Two lift-off crates ride side by side on a toy truck's deck, 60 mm between centres, with 150 mm of length free for them. Measured from a crate's centre, the 2 mm deck has 9.5 mm square holes at ±46 mm lengthwise and ±12 mm across, to keep it in place; it should fit either way round and also stand on the floor. One crate holds two robots side by side, each 50 mm wide and 47 mm deep at the feet and 74 mm tall, the other a tray of 118 × 50 mm, and a child may lean on either with 50 N. At 100,000 a year, the tool should be simple.

The crate has to look open-sided, yet slots in a wall normally need slides. I avoid them by putting the upper rail just outside the base, by 0.7 mm at its top and 0.6 mm at its lower edge. Core and cavity then meet through the openings, which are 11 mm high, and the tool opens in one straight pull. The meeting steel faces need a slope of about 3° so as not to gall and leave flash: 0.6 mm over those 11 mm gives them 3.1°, where 0.2 mm would give only 1°. Core and cavity also meet along the edges of the posts, so the posts' inner faces slope by 3° too, and the posts thicken from 1.4 mm under the rail to 1.9 mm at the floor. Six posts, two on the long sides and two at each end, join rail and base.

Inside, the floor is about 122 × 52 mm, enough for two pairs of feet or the tray. Outside, the rim is 129.6 × 59.6 mm, which leaves 0.4 mm between the crates.

Four feet reach 5 mm below the base. Each is a cross 9 mm wide, with arms that taper from 1.6 to 1.1 mm, so it fills the square hole without being a solid lump. They are symmetric about the centre, so the crate can be turned round. Walls and floor are about 1.5 mm of PP, which survives being dropped.

The part in CadQuery (millimetres):

```python
"""Crate. The rail stands just outside the base, so that the slots need no slides."""

import math
import cadquery as cq

DRAFT = 0.6
LEAN = math.tan(math.radians(DRAFT))
CRATE_L = 122.0
CRATE_W = 52.0
CRATE_FLOOR, CRATE_SLOT, CRATE_H, CRATE_LIP, CRATE_WALL = 21.0, 32.0, 42.0, 3.8, 1.5
FOOT_X, FOOT_Y, FOOT_W, FOOT_L = 46.0, 12.0, 9.0, 5.0


def outline(length, width, z, r=0.0):
    """A centred rectangle at height z, whose corners may be rounded."""
    sketch = cq.Sketch().rect(length, width)
    if r:
        sketch = sketch.vertices().fillet(r).reset()
    return sketch.moved(cq.Location((0, 0, z)))


def prism(length, width, z, depth, r=0.0):
    """An outline drawn out from height z; it narrows on the way."""
    inset = abs(depth) * LEAN
    near = outline(length, width, z, r)
    far = outline(length - 2 * inset, width - 2 * inset, z + depth, r - inset if r else 0.0)
    return cq.Workplane("XY").placeSketch(near, far).loft(ruled=True)


def crate_plan(grow, r=2.5):
    return {"length": CRATE_L + 2 * grow, "width": CRATE_W + 2 * grow, "r": r + grow}


def crate_foot(x, y):
    top, depth = CRATE_FLOOR - 1, 1 - CRATE_FLOOR - FOOT_L
    long, thick = FOOT_W / 2 + (CRATE_FLOOR - 1) * LEAN, 0.8
    foot = prism(2 * long, 2 * thick, top, depth).union(prism(2 * thick, 2 * long, top, depth))
    return foot.translate((x, y, 0))


t = CRATE_WALL
crate = prism(**crate_plan(0), z=CRATE_FLOOR, depth=-CRATE_FLOOR)

for s in (-1, 1):
    post = prism(16, 3.4, CRATE_SLOT + 1, -CRATE_SLOT - 1)
    crate = crate.union(post.translate((0, s * (CRATE_W / 2 + 0.3), 0)))
    for y in (-14.25, 14.25):
        post = prism(3.4, 11.5, CRATE_SLOT + 1, -CRATE_SLOT - 1)
        crate = crate.union(post.translate((s * (CRATE_L / 2 + 0.3), y, 0)))

crate = crate.union(prism(**crate_plan(0.7 + t), z=CRATE_H, depth=CRATE_SLOT - CRATE_H))
lip = cq.Workplane("XY").placeSketch(outline(**crate_plan(CRATE_LIP), z=CRATE_H)).extrude(-1.8)
crate = crate.union(lip)

for s in (-1, 1):
    rib = prism(2.4, 3.2, CRATE_H - 1, 1 - CRATE_H)
    crate = crate.union(rib.translate((0, s * (CRATE_W / 2 + 1.6), 0)))

# below the rail the room narrows by 3 degrees a side, the slope on which core and cavity meet in the openings
room = [outline(**crate_plan(grow), z=z) for z, grow in ((CRATE_H, 0.7), (CRATE_SLOT, 0.6), (CRATE_FLOOR, 0.02))]
crate = crate.cut(cq.Workplane("XY").placeSketch(*room).loft(ruled=True))
crate = crate.cut(prism(**crate_plan(-t - 0.1), z=0, depth=CRATE_FLOOR - t))

slots = (
    cq.Workplane("XY", origin=(0, -20.5, 10))
    .pushPoints([(x, 0) for x in (-47, -24, 24, 47)])
    .box(5, 6, 20, centered=(True, True, False))
)
crate = crate.cut(slots)

# it stands on these in the deck's holes, or on the floor
for x in (-FOOT_X, FOOT_X):
    for y in (-FOOT_Y, FOOT_Y):
        crate = crate.union(crate_foot(x, y))

result = crate
```
